Needed 50 times a year: the shelf that carries the control electronics in a dry hull tube of 199 mm bore, lying at the height of the tube's axis on two rails 10 mm wide, 160 mm apart and 420 mm long between the tray's end plates, with M4 threads at ±78 and ±182 mm from the middle. Along the hull from that same middle it holds an inertial unit (80 x 80 mm, 450 g) at -164, a computer (110 x 90 mm, 420 g, 8 W) at -58, a circuit board on M3 standoffs 90 x 66 mm apart at +64 and a radio (70 x 80 mm, 190 g) at +168, the cased units having M4 threads in their bases, 7 mm in from the sides: one at each corner, but in the radio only two, at (-28, -33) and (28, 33) mm from its middle. Many leads come up from connectors and payload below it, on both sides.

Little more than 1 kg rests on this shelf, so stiffness is easy and the leads set its shape. I laser-cut it flat from 3 mm 5052, which also spreads the computer's 8 W.

It measures 418 x 172 mm, 1 mm short of the end plates at each end and just covering both rails. Eight screws hold it to them. The units are screwed from below through plain holes, while the board's standoffs screw into tapped holes, where 3 mm gives an M3 six turns.

The widest unit reaches 45 mm from the middle line and the rails begin at 75 mm. Between them I cut three slots a side, 100 x 20 mm, from 49 to 69 mm out. A lead can then rise close to its own plug wherever that is. The 30 mm bridges between the slots tie the middle of the deck to the rails. The laser leaves sharp edges, which can chafe a lead through, so a chamfer cutter then breaks those of the slots by 0.5 mm on both faces.

The model, in CadQuery:

```python
"""Control deck."""

import cadquery as cq

CLEARANCE = {3: 3.4, 4: 4.5, 5: 5.5, 6: 6.6}
EDGE = 0.5  # broken edges
SHEET_T, BEND_R = 3, 4
RAIL_H = 20
RAIL_L = 420
SIDE_RAILS = ((-80, -RAIL_H / 2), (80, -RAIL_H / 2))
DECK_W, DECK_XS = 172, (-182, -78, 78, 182)
DECK_SCREWS = [(x, y) for x in DECK_XS for y, _ in SIDE_RAILS]
UNIT_INSET = 7
UNITS = {
    "backup": (76, 68, 24, {"out": (-22, -20), "in": (22, 10)}),
    "diode": (24, 52, 16, {"in": (0, 16), "out": (0, -4)}),
    "fuse": (30, 76, 24, {"fore": (-8, -28), "aft": (8, -28), "out": (0, -8), "backup": (-8, 10), "sense": (8, 10), "charge": (0, 28)}),
    "contactor": (44, 64, 34, {"in": (-12, -8), "drive": (12, -22), "bus": (12, -6), "coil": (0, 22)}),
    "converter": (36, 72, 20, {"in": (-8, -6), "on": (8, 10), "out": (0, -26)}),
    "radio": (70, 80, 26, {"antenna": (15, 0), "bus": (-20, 30), "supply": (-20, -30)}),
    "inertial": (80, 80, 40, {"bus": (20, 12)}),
    "computer": (110, 90, 36, {"supply": (44, -34), "a": (44, -12), "b": (44, 12), "c": (44, 34), "e": (14, 24),
                               "f": (-44, -34), "g": (-44, -12), "h": (-44, 12), "i": (-44, 34), "j": (-14, 24)}),
    "processor": (110, 90, 36, {"supply": (40, -30), "net": (40, -10), "modem": (40, 30)}),
    "drive": (80, 64, 28, {"supply": (-24, -20), "motor": (24, -17), "hall": (24, 17), "bus": (0, 12)}),
    "modem": (70, 64, 28, {"beacon": (22, 0), "bus": (-22, 22), "supply": (22, -22)}),
    "hub": (77, 66, 24, {"net": (-26, -21), "supply": (26, -21), "shelf supply": (-26, 0), "shelf net": (-26, 21)}),
}
CONTROL_DECK_UNITS = [("inertial", -164), ("computer", -58), ("radio", 168)]
SAFETY_BOARD_X = 64
SAFETY_HOLES = [(x, y) for x in (-45, 45) for y in (-33, 33)]


def unit_screws(kind):
    """Four tapped holes under a large unit, two under a small one."""
    x, y = (size / 2 - UNIT_INSET for size in UNITS[kind][:2])
    return [(-x, -y), (x, y)] + ([(-x, y), (x, -y)] if UNITS[kind][0] >= 80 else [])


def screws_of(units):
    return [(at + x, y) for kind, at in units for x, y in unit_screws(kind)]


SAFETY_STANDOFFS = [(SAFETY_BOARD_X + x, y) for x, y in SAFETY_HOLES]


def deck_plate(units):
    return (
        cq.Workplane("XY")
        .box(RAIL_L - 2, DECK_W, SHEET_T, centered=(True, True, False))
        .edges("|Z")
        .fillet(BEND_R)
        .faces(">Z")
        .workplane(origin=(0, 0, 0))
        .pushPoints(DECK_SCREWS + screws_of(units))
        .hole(CLEARANCE[4])
    )


deck = (
    deck_plate(CONTROL_DECK_UNITS)
    .faces(">Z")
    .workplane(origin=(0, 0, 0))
    .pushPoints([(x, y) for x in (-130, 0, 130) for y in (-59, 59)])
    .slot2D(100, 20)  # ways for the leads of the connectors and the payload below
    .cutThruAll()
    .edges()
    .filter(lambda e: 20 < e.Length() < 100)  # only the slots' edges have such lengths; broken, they spare the leads
    .chamfer(EDGE)
    .faces(">Z")
    .workplane(origin=(0, 0, 0))
    .pushPoints(SAFETY_STANDOFFS)
    .hole(3)
)

result = deck
```
